The plunger carries a clamp's tip in and out through a fixed guide. All distances run forward from the axis of the pin that drives it.
- Guide: 11 mm reamed bore. Play 0.03 to 0.10 mm.
- Drive: a 5.92 mm pin across the axis, held in two legs 11.1 mm apart. The plunger turns on the pin through 186°.
- Drawn back, the guide's front end is 83.5 mm forward. A lock nut on the plunger's end must not strike it.
- Tip: an M8 x 50 screw with a lock nut 6.8 mm high and 13 mm across flats. The screw must go in until its head meets the lock nut.
- Load: 1,330 N along the axis, pushing and pulling.
- Washed daily, greased weekly.
- Make 20,000 a year.

Play sets the diameter: 10.95 mm leaves 0.05 mm in the bore. I turn it from 304 bar and grind it centreless, because most of its length slides.

The front end is 86.5 mm from the pin, 3 mm clear of the guide when drawn back. The screw enters 50 − 6.8 = 43.2 mm, so the M8 thread is 46 mm deep, with the 6.9 mm drill going to 50 mm for the tap's lead. The front edge tapers by only 0.3 mm over 2 mm. That eases it into the bore and leaves the lock nut a seat 10.35 mm across.

The cross hole is 6 mm and the tail ends 6 mm behind its centre. The weakest section is at that hole, where about 32 mm² is left: 1,330 / 32 = 42 MPa. The tail has a 0.5 mm chamfer.

CAD program (build123d, mm):

```python
"""Plunger. The drive pin's axis runs along Y through the origin; forward is -X."""

from math import radians, tan
from build123d import *

BORE = 11
PLUNGER_D = BORE - 0.05
PLUNGER_REACH, PLUNGER_TAIL = 86.5, 6  # from the drive pin's axis to the tip, and to the rear end
TIP_TAPER, TIP_TAPER_LENGTH, TAIL_CHAMFER = 0.3, 2, 0.5
THREAD_DEPTH, TAP_DRILL_D, TAP_DRILL_DEPTH = 46, 6.9, 50  # M8, takes the spindle right up to its lock nut
SPINDLE_D = 8
RIVET_HOLE = 6

with BuildPart() as plunger:
    with BuildSketch(Plane.YZ.offset(PLUNGER_TAIL)):
        Circle(PLUNGER_D / 2)
    extrude(amount=-PLUNGER_REACH - PLUNGER_TAIL)
    tip, tail = plunger.edges().filter_by(GeomType.CIRCLE).sort_by(Axis.X)
    chamfer(tip, TIP_TAPER, TIP_TAPER_LENGTH, reference=plunger.faces().sort_by(Axis.X)[0])
    chamfer(tail, TAIL_CHAMFER)
    point = TAP_DRILL_D / 2 / tan(radians(59))
    with BuildSketch(Plane.XY * Pos(X=-PLUNGER_REACH)):
        Polygon((0, 0), (TAP_DRILL_DEPTH + point, 0), (TAP_DRILL_DEPTH, TAP_DRILL_D / 2), (0, TAP_DRILL_D / 2), align=None)
        Rectangle(THREAD_DEPTH, SPINDLE_D / 2, align=Align.MIN)
    revolve(axis=Axis.X, mode=Mode.SUBTRACT)
    with Locations(Plane.XZ):
        Hole(RIVET_HOLE / 2)

result = plunger.part
```
